A centrifuge rotor carries four swinging buckets in the bays between its arms. Design the pin that crosses an arm and carries one side of a bucket at each end.

Measure from the middle of the arm's 46.00 mm through bore, which lies level and square to the arm. The pin enters endways; the aluminium arm may be warmed by 80 °C. At the middle, a hardened 10 mm dowel comes in from the outer side, 40° below level, and stops 11 mm from the bore's axis.

The buckets' level pivot axes cross the bore's axis at 45°, 59.2 mm either side of the middle, and lean toward the rotor's axis as they leave the arm. Each bucket's pocket is 40.15 mm wide, with a seat from 0.3 to 13.8 mm beyond that crossing, where it ends. Its mouth flares at R12.

Buckets swing 90°. At 5,000 rpm each pushes outward on this pin with 138 kN, half of its whole pull, square to its pivot axis; neighbours may differ slightly. At up to 4,300 rpm two full buckets may run beside two empty ones; a full one holds 2.7 kg of liquid, about 187 mm from the rotor's axis. Life: 5,000 runs, 2 to 40 °C, ethanol wipes. 1,200 a year.

The two pushes are at right angles, so each has a part of 138/√2 = 98 kN along the bore. Two short pins would be drawn out by that. In one double-ended pin the two parts cancel.

The pin is turned from 17-4PH, its trunnions are milled at 45°, and it is age-hardened and ground. I estimate 850 MPa at the trunnion roots, still to be tested, against a yield of 1,170 MPa. That is why the roots have a 15 mm blend. It ends just short of the pocket's seat, so the bucket bears only on the straight 40 mm part: 138,000 / (40 x 12) = 288 MPa.

The body is 46.05 mm, 0.05 mm tight. Warming opens the bore by 46 x 80 x 0.000023 = 0.085 mm, so the pin slides in. Both trunnions are cut to the body's circle, so they pass through the bore too. The tips stop 0.5 mm short of the pockets' ends.

A 10 mm blind hole takes the dowel, which sets the trunnions level and holds the pin endways when the loads differ. At 4,300 rpm (450 rad/s) a full bucket pushes the pin harder than an empty one by 2.7 x 0.187 x 450² / 2 = 51 kN, of which 51/√2 = 36 kN lies along the bore. Without any help from the press fit, that is 36,000 / 78.5 = 460 MPa of shear in the dowel; hardened, it stands about 800 MPa.

The part in OpenSCAD (millimetres):

```openscad
// Pivot pin. The origin is the middle of the bore: Z runs along the bore, X away from the rotor's axis, Y up.

$fn = 96;

PIVOT_R = 155;
// a press fit; the arm is warmed to 100 C for it
PIN_BORE = 46;
PIN_GRIP = 0.05;
PIN_R = 160;
TRUNNION_D = 40;
TRUNNION_TIP = 58;
TRUNNION_L = 28.5;
TRUNNION_CHAMFER = 1;
TRUNNION_BLEND = 15;
DOWEL_D = 10;
DOWEL_L = 28;
DOWEL_SLANT = 40;
GRUB_L = 12;
GRUB_FACE = 51;
DOWEL_TIP = GRUB_FACE - GRUB_L - DOWEL_L;
DOWEL_WAY = [0, 90 + DOWEL_SLANT, 0];
ROOT_Y = TRUNNION_TIP + TRUNNION_L;
TRUNNION_ROOT = [(PIVOT_R + ROOT_Y) / sqrt(2) - PIN_R, 0, (PIVOT_R - ROOT_Y) / sqrt(2)];
PIN_HALF = TRUNNION_ROOT[2] + (TRUNNION_L + TRUNNION_D / 2) / sqrt(2);
eps = 0.01;

// trunnion on a broad base, with its root at z = 0
module trunnion() {
    r = TRUNNION_D / 2;
    steps = $fn / 4;
    rotate_extrude()
        polygon(concat(
            [[0, -PIN_HALF], [PIN_HALF, -PIN_HALF], [PIN_HALF, 0]],
            [for (i = [0 : steps])
                let (a = 270 - 90 * i / steps)
                [r + TRUNNION_BLEND * (1 + cos(a)), TRUNNION_BLEND * (1 + sin(a))]],
            [[r, TRUNNION_L - TRUNNION_CHAMFER],
             [r - TRUNNION_CHAMFER, TRUNNION_L],
             [0, TRUNNION_L]]
        ));
}

module half_pin() {
    intersection() {
        translate(TRUNNION_ROOT)
            rotate([0, -45, 0])
                trunnion();
        translate([0, 0, -eps])
            cylinder(d = PIN_BORE + PIN_GRIP, h = PIN_HALF + eps);
    }
}

difference() {
    union() {
        half_pin();
        mirror([0, 0, 1])
            half_pin();
    }
    rotate([-90, 0, 0])
        rotate(DOWEL_WAY)
            translate([0, 0, DOWEL_TIP])
                cylinder(d = DOWEL_D, h = DOWEL_L);
}
```
